This housing carries one driven wheel and its gears. Datum: wheel axis and inboard face; x towards the motor, y up, in mm.
- Inboard, two arms: M20 threads at x ± 146.5, y ± 92; 12 mm dowels at x ± 146.5, y 50
- Inboard, wheel spindle: 80 pilot, eight M12 on 116
- Inboard at x 243, reducer: 80 pilot, four M10 on 100
- Gears up to 38 wide: 210 across at x 0; 120 at x 159, on a 24 pin; 60 at x 243, with a journal in a 52 x 12 needle bearing exactly in line with the reducer
- Outboard: a 15 thick cover, then the tyre at 92
- Another motor passes at x -178. Posts that limit rocking end at y 123.
- Wheel load: 57 kN, 167 outboard
- Grease inside, dust outside. 160 a year.

Plate needs no pattern, so the case is flame-cut from S355, ground flat on both faces to 74 mm and milled. A 42 mm pocket holds the gears and leaves a 32 mm wall for spindle, reducer and arms.

The pocket is 218 mm across at the wheel gear and 128 at the others, 4 mm outside the larger gears' tips. The case is 240 mm high, which leaves an 11 mm rim and puts its top 3 mm below the posts. Its short end, at x -170, clears the other motor by 8 mm.

The wheel load's moment is 57 x 0.167 = 9.5 kN m. Over bolts 184 mm apart that is 52 kN, or 26 kN for each M20.

Reducer pilot and needle seat are bored in one set-up, so they share an axis. Eight M8 threads and two dowel holes round the pocket hold the cover.

CAD program (build123d, mm):

```python
"""Gear case. z = 0 on its inboard face; y runs down here, against the brief's y."""

from math import cos, radians, sin
from build123d import *

BOTH = (1, -1)


def mirrored(points):
    """The points and their images across X."""
    return [*points, *((x, -y) for x, y in reversed(points) if y)]


def corners(x, y):
    return [(x, y), (-x, y), (-x, -y), (x, -y)]


def polar(radius, angle):
    return radius * cos(radians(angle)), radius * sin(radians(angle))


def bolt_circle(diameter, count, first=0):
    return [polar(diameter / 2, first + 360 * k / count) for k in range(count)]


PITCH = {3: 0.5, 4: 0.7, 5: 0.8, 6: 1, 8: 1.25, 10: 1.5, 12: 1.75, 16: 2, 20: 2.5, 24: 3}  # ISO 261 coarse
TAP_DRILL = {3: 2.5, 4: 3.3, 5: 4.2, 6: 5, 8: 6.8, 10: 8.5, 12: 10.2, 16: 14, 20: 17.5, 24: 21}
CLEAR = {3: 3.4, 4: 4.5, 5: 5.5, 6: 6.6, 8: 9, 10: 11, 12: 13.5, 16: 17.5, 20: 22}  # ISO 273 medium
COUNTERBORE = {8: 15, 10: 18, 12: 20, 16: 26}
LEAD = 1  # lead-in chamfer


def moved(points, by):
    return [(x + by[0], y + by[1]) for x, y in points]


CHEEK_X = 124
CHEEK_T = 45
CHEEK_BOLT = 92
DOWEL_UP = 50
DOWEL_D = 12
DOWEL_L = 32
DOWEL_DEPTH = DOWEL_L / 2 + 1
GEAR_MODULE = 3
PINION_TEETH = 18
IDLER_TEETH = 38
GEAR_TEETH = 68
IDLER_X = GEAR_MODULE * (GEAR_TEETH + IDLER_TEETH) / 2
MOTOR_X = IDLER_X + GEAR_MODULE * (IDLER_TEETH + PINION_TEETH) / 2
CASE_WALL = 32
CASE_POCKET = 42
CASE_T = CASE_WALL + CASE_POCKET
CASE_H, CASE_CORNER = 240, 15
CASE_OUTLINE = mirrored([(330, 60), (175, CASE_H / 2), (-170, CASE_H / 2)])
GEAR_ROOM, IDLER_ROOM = 218, 128
CASE_BOLTS = corners(CHEEK_X + CHEEK_T / 2, CHEEK_BOLT)
CASE_DOWELS = [(s * (CHEEK_X + CHEEK_T / 2), -DOWEL_UP) for s in BOTH]
CASE_COVER_SCREWS = mirrored([(318, 0), (MOTOR_X, 78), (75, 104), (-75, 104), (-140, 0)])
PIN_END_D = 24
SPINDLE_PILOT = 80
SPINDLE_SCREWS = bolt_circle(116, 8, 22.5)
REDUCER_PILOT = 80
REDUCER_RECESS = 5
REDUCER_SCREWS = bolt_circle(100, 4, 45)
JOURNAL_OD = 52
JOURNAL_PRESS = 0.04
JOURNAL_SEAT = JOURNAL_OD - JOURNAL_PRESS  # bored to H7, this is the 52 N7 that holds and sizes a drawn cup
COVER_DOWELS, COVER_DOWEL_D, COVER_DOWEL_L = [(300, 52), (-135, 45)], 8, 16  # reamed through the cover into its case, with plugs lining up their bores
COVER_DOWEL_DEPTH = COVER_DOWEL_L / 2 + 1


def outline(points, radius=0):
    with BuildSketch(mode=Mode.PRIVATE) as sketch:
        with BuildLine():
            Polyline(*points, close=True)
        make_face()
        if radius:
            fillet(sketch.vertices(), radius)
    return sketch.sketch if sketch.sketch.face().normal_at().Z > 0 else Sketch([-sketch.sketch.face()])


def half_section(points):
    """The half section of a round piece from (diameter, z) points."""
    return Plane.XZ * outline([(d / 2, z) for d, z in points])


def holes(points, diameter, z0, z1):
    add([Solid.make_cylinder(diameter / 2, z1 - z0, Plane((x, y, z0))) for x, y in points], mode=Mode.SUBTRACT)


def sink(plane, points, profile):
    """Holes of a (diameter, depth) profile that go into the face on that plane."""
    with BuildPart(mode=Mode.PRIVATE) as tool:
        revolve(half_section([(0, 0), *((d, -depth) for d, depth in profile), (0, -profile[-1][1])]), Axis.Z)
    add([plane * Pos(x, y) * tool.solid() for x, y in points], mode=Mode.SUBTRACT)


def drill_depth(size, depth):
    return depth + 3 * PITCH[size]


def tapped(plane, points, size, depth):
    sink(plane, points, [(size, 0), (size, depth), (TAP_DRILL[size], depth), (TAP_DRILL[size], drill_depth(size, depth))])


def counterbored(plane, points, size, through):
    sink(plane, points, [(COUNTERBORE[size], 0), (COUNTERBORE[size], size + 1), (CLEAR[size], size + 1), (CLEAR[size], through)])


def seat(plane, points, diameter, depth):
    """A bore with a lead-in."""
    sink(plane, points, [(diameter + 2 * LEAD, 0), (diameter, LEAD), (diameter, depth)])


def drilled(plane, points, diameter, depth):
    sink(plane, points, [(diameter, 0), (diameter, depth), (1, depth + 0.3 * (diameter - 1))])


def reamed(plane, points, diameter, depth):
    sink(plane, points, [(diameter, 0), (diameter, depth), (diameter - 0.3, depth), (diameter - 0.3, depth + 1)])


def top(z):
    return Plane.XY.offset(z)


def under(z):
    """The plane of a face that looks down, on which y runs backward."""
    return Plane((0, 0, z), x_dir=(1, 0, 0), z_dir=(0, 0, -1))


def cut_out(sketch, z0, z1):
    extrude(Pos(0, 0, z0) * sketch, z1 - z0, dir=(0, 0, 1), mode=Mode.SUBTRACT)


def block(sketch, z0, z1):
    extrude(Pos(0, 0, z0) * sketch, z1 - z0, dir=(0, 0, 1))


SCREW_DEPTH = 18  # of the M8 threads in the rim
REDUCER_HOLES = moved(REDUCER_SCREWS, (MOTOR_X, 0))


def case_outline():
    return outline(CASE_OUTLINE, CASE_CORNER)


def gear_room():
    with BuildSketch(mode=Mode.PRIVATE) as sketch:
        Circle(GEAR_ROOM / 2)
        SlotCenterPoint(((IDLER_X + MOTOR_X) / 2, 0), (MOTOR_X, 0), IDLER_ROOM)
    return sketch.sketch


back = under(0)
with BuildPart() as piece:
    block(case_outline(), 0, CASE_T)
    cut_out(gear_room(), CASE_WALL, CASE_T)
    seat(back, [(0, 0)], SPINDLE_PILOT, CASE_WALL)
    holes(SPINDLE_SCREWS, 12, 0, CASE_WALL)
    seat(back, [(MOTOR_X, 0)], REDUCER_PILOT, REDUCER_RECESS)
    seat(top(CASE_WALL), [(MOTOR_X, 0)], JOURNAL_SEAT, CASE_WALL)
    counterbored(top(CASE_WALL), REDUCER_HOLES, 10, CASE_WALL)
    holes([(IDLER_X, 0)], PIN_END_D, 0, CASE_WALL)
    holes(CASE_BOLTS, CLEAR[20], 0, CASE_T)
    reamed(back, [(x, -y) for x, y in CASE_DOWELS], DOWEL_D, DOWEL_DEPTH)
    drilled(top(CASE_T), COVER_DOWELS, COVER_DOWEL_D, COVER_DOWEL_DEPTH)
    tapped(top(CASE_T), CASE_COVER_SCREWS, 8, SCREW_DEPTH)

result = piece.part
```
